Please design the fixed shell of the geared motor that turns a humanoid robot's shoulder or elbow. Measure z back from the output face.

- Reducer, from the front: 55.96 mm sleeve from z = 10 to 33.4; 68 mm flange seated at z = 10, with six 3.4 mm holes on a 62 mm circle.
- Rotor's front bearing: 24 mm outside, z = 34.5 to 39.5, thrust both ways. The rotor widens from z = 42.
- Stator: 49.96 mm, z = 44 to 58; coil heads 46.8 mm across, 4 mm longer at each end.
- End shield: 51.09 mm, pressed in, z = 63 to 70. A 54.6 mm driver cap lands at z = 70 and sheds heat there.
- Limb: seats at z = 36, with a 55 mm bore and six 3.4 mm holes on 62 mm, midway between the reducer's.

Stay within 72 mm diameter ahead of the limb. Output torque peaks at 54 N m. We need 800 a year.

Every seat is round and on one axis, so the shell is turned from 70 mm bar in 6061-T6, which also carries the motor's heat to the limb.

The front is 68 mm outside and 56 inside. That 6 mm wall holds both sets of M3 threads on the 62 mm circle. At the peak each limb screw must hold 54/(6 × 0.031) = 290 N by friction. The limb's threads are cut from the front, through clearance holes, because the tail stands 34 mm behind their face and would block the tap's chuck.

A 3 mm web carries the bearing hub. A 21 mm lip stops the bearing in front and a snap ring in a 1.1 mm groove stops it behind, so it takes thrust both ways.

The tail is 2.5 mm thick round the stator. From z = 57 its outside drops to 54.7 mm, so that it still enters the limb's bore after the pressed end shield has swelled it.

The part in CadQuery (millimetres):

```python
"""Arm drive housing. On the long strain wave housings the mounting threads are cut from the front, through clearance holes. The ankle drive's is shorter and has no such holes."""

import math
import cadquery as cq

PITCH = {2.5: 0.45, 3: 0.5, 4: 0.7, 5: 0.8, 6: 1, 8: 1.25}
CLEAR = {2.5: 2.9, 3: 3.4, 4: 4.5, 5: 5.5, 6: 6.6}  # ISO 273, medium
ENGAGE = {2.5: 5, 3: 6, 4: 8, 5: 9, 6: 11, 8: 13}  # most thread in a tapped hole
BEARINGS = {"6704": (20, 27, 4), "6802": (15, 24, 5), "6900": (10, 22, 6), "NJ203": (17, 40, 12), "GE10": (10, 19, 6)}  # rolling ones with C3 clearance
SHOCK_SEATS = {"NJ203": 0.04, "GE10": 0.03}  # R7: knee and ankle take the landings in aluminium
BEARING_SEATS = {number: (inside + 0.01, round(outside - SHOCK_SEATS.get(number, 0.01), 2), width) for number, (inside, outside, width) in BEARINGS.items()}  # k5 and M7


class Bolts:
    """A circle of screws."""

    def __init__(self, pcd, m, count):
        self.pcd = pcd
        self.m = m
        self.count = count


class ARM:
    """Arm drive"""
    d = 68  # over the gear section
    body = 55  # over the motor section
    shoulder = 36  # the face that seats on the link
    mount = Bolts(62, 3, 6)
    gear_d = 56
    gear_end = 33.5
    flange = 9  # width of the output bearing
    tie = Bolts(62, 3, 6)
    stator = 50
    stack_at = 44
    stack = 14
    stack_end = stack_at + stack
    board_at = stack_end + 12


BOND = 0.04
WEB = 3
WEB_HUB = 8
SNAP_RING = (21.4, 24.8, 1)
SNAP_GROOVE = 1.1
SHIELD_AT, SHIELD_HUB = 5, 30


def cos(degrees):
    return math.cos(math.radians(degrees))


def sin(degrees):
    return math.sin(math.radians(degrees))


def polar(pcd, count, start=None):
    """Points on a circle; the first lies half a pitch from the first axis unless an angle is given."""
    start = 180 / count if start is None else start
    return [(pcd / 2 * cos(start + 360 * k / count), pcd / 2 * sin(start + 360 * k / count)) for k in range(count)]


def bore(body, points, d, a, b):
    """Round holes along z from a to b."""
    return body.cut(cq.Workplane("XY", origin=(0, 0, a)).pushPoints(points).circle(d / 2).extrude(b - a))


def tap(body, points, m, face, way):
    """Blind tapped holes, with run-out under the longest screw."""
    return bore(body, points, m, face, face + way * round(ENGAGE[m] + 3.2 * PITCH[m], 1))


def turned(*corners):
    """Revolves a half section about z. Corners are (diameter, z) or (diameter, z, chamfer)."""
    body = cq.Workplane("XZ").polyline([(c[0] / 2, c[1]) for c in corners]).close().revolve(360, (0, 0), (0, 1))
    for d, z, size in (c for c in corners if len(c) == 3):
        body = (
            body.edges("%CIRCLE")
            .filter(lambda e: abs(e.radius() - d / 2) < 1e-3 and abs(e.Center().z - z) < 1e-3)
            .chamfer(size)
        )
    return body


def snap_groove(size):
    """Diameter and ends."""
    start = size.gear_end + 1 + BEARINGS["6802"][2]
    return SNAP_RING[1], start, start + SNAP_GROOVE


def housing_shell(size, front):
    """Stepped shell: gear set in front, a web whose hub holds the front rotor bearing between a lip and a snap ring, the stator behind it.
    The tail is relieved where the end shield swells it."""
    web, hub, end, seat = size.gear_end + WEB, size.gear_end + WEB_HUB, size.board_at, size.stack_end + SHIELD_AT
    bearing, room, (groove, near, far) = BEARING_SEATS["6802"][1], size.stator - 2, snap_groove(size)
    return turned(
        (size.gear_d, front, 0.4), (size.d, front, 0.5), (size.d, size.shoulder, 0.4), (size.body - BOND, size.shoulder),
        (size.body - BOND, seat - 7), (size.body - 0.3, seat - 6), (size.body - 0.3, end, 0.4),
        (size.stator + 1, end, 0.3), (size.stator + 1, seat), (size.stator, seat), (size.stator, size.stack_at), (room, size.stack_at), (room, web),
        (SHIELD_HUB, web), (SHIELD_HUB, hub), (bearing, hub, 0.3), (bearing, far), (groove, far), (groove, near), (bearing, near),
        (bearing, size.gear_end + 1), (round(bearing) - 3, size.gear_end + 1), (round(bearing) - 3, size.gear_end), (size.gear_d, size.gear_end))


def tie_face(size):
    """The face of the housing that the gear set's screws go into."""
    return size.flange + 1


size = ARM

mounts, m = polar(size.mount.pcd, size.mount.count), size.mount.m
housing = housing_shell(size, tie_face(size))
housing = tap(housing, polar(size.tie.pcd, size.tie.count, 0), size.tie.m, tie_face(size), 1)
housing = tap(housing, mounts, m, size.shoulder, -1)
housing = bore(housing, mounts, CLEAR[m], 0, size.shoulder - ENGAGE[m] - 1)

result = housing
```
